Eight battery cells stand in a row and are to be joined in series by one insulating board with copper on it, which also carries the voltage taps.

Requirements, from the middle of the row:

- Cells follow each other at 72.7 mm. Each has two M6 studs at x = ±61.5, rising 15 mm from flat contact faces 16 mm across.
- Cells may be 1 mm thicker or thinner, so the outermost studs may lie 3.5 mm from their nominal place along the row.
- Between its studs each cell has a burst vent, 18 mm wide and 28 mm along the row. Gas must escape upward.
- The current is 150 A. Nuts are tightened with 5 N m.
- Sensor leads are fastened down on the board.
- The space is 580 mm long, and the board may not overhang the 173.9 mm wide cells.
- Indoor use, 400 boards a year.

Variation in the cells shapes this board more than the current does. The error adds up from the middle outward, so the stud slots grow too: 8 mm long at the inner cells, then 10, 12 and 14 mm. At the ends an M6 stud can move 4 mm each way, and 3.5 mm is needed. All slots are 6.6 mm wide, so they take less of the contact face than round holes with the same play.

A board supplier makes it from 2 mm FR4 with heavy copper and routes the outline, 172 x 572 mm. Whether the copper stays cool at 150 A is to be tested.

Each vent has a window of 26 x 34 mm with 11 mm corners, about 780 mm² of opening. It clears a nominal vent by 4 mm at the sides and 3 mm at the ends. In a row at its thickness limit, the outermost vents reach 0.5 mm under the edge, which I accept.

Six 3.2 mm holes can take cable ties, though the sensor leads are held by tape. The board also has smaller tooling holes and four 7 mm holes at each cell.

The model, in build123d:

```python
"""Busbar board. Joins eight cells in series by seven copper fields; a window lies over each vent."""

from build123d import *

SIDES = (-1, 1)
CORNERS = [(side, end) for end in SIDES for side in SIDES]
CLEAR = {3: 3.4, 4: 4.5, 5: 5.5, 6: 6.6, 8: 9, 10: 11}
CELLS = 8
CELL_T = 71.7
POLE_PITCH = 123
CELL_GAP = 1  # a sheet of foam between two cells, as clamped
CELL_PITCH = CELL_T + CELL_GAP
CELL_Y = [(k - (CELLS - 1) / 2) * CELL_PITCH for k in range(CELLS)]
BUS_W, BUS_L, BUS_T, BUS_R = 172, 572, 2, 3
WINDOW_W, WINDOW_L, WINDOW_R = 26, 34, 11
BUS_SLOT_L, BUS_SLOT_GROWTH = 7, 2  # the slots grow from the middle outward, for cells up to 1 thicker or thinner
BUS_SLOTS = [(y, BUS_SLOT_L + BUS_SLOT_GROWTH * abs(y) / CELL_PITCH) for y in CELL_Y]
SPARE_POLE_X, SPARE_POLE_DY, SPARE_POLE_D = 47.5, 9, 7  # for cells with two-hole poles
TIE_HOLE_D, TIE_HOLE_X = 3.2, 78
TIE_HOLES = [(s * TIE_HOLE_X, 2 * k * CELL_PITCH) for s in SIDES for k in (-1, 0, 1)]
TOOLING_D, TOOLING_HOLES = 2, [(s * 74, e * 58) for s, e in CORNERS]

with BuildPart() as board:
    with BuildSketch():
        RectangleRounded(BUS_W, BUS_L, BUS_R)
        with GridLocations(0, CELL_PITCH, 1, CELLS):
            RectangleRounded(WINDOW_W, WINDOW_L, WINDOW_R, mode=Mode.SUBTRACT)
            with GridLocations(2 * SPARE_POLE_X, 2 * SPARE_POLE_DY, 2, 2):
                Circle(SPARE_POLE_D / 2, mode=Mode.SUBTRACT)
        for y, length in BUS_SLOTS:
            with Locations((0, y)), GridLocations(POLE_PITCH, 0, 2, 1):
                SlotOverall(length, CLEAR[6], rotation=90, mode=Mode.SUBTRACT)
        with Locations(TIE_HOLES):
            Circle(TIE_HOLE_D / 2, mode=Mode.SUBTRACT)
        with Locations(TOOLING_HOLES):
            Circle(TOOLING_D / 2, mode=Mode.SUBTRACT)
    extrude(amount=BUS_T)

result = board.part
```
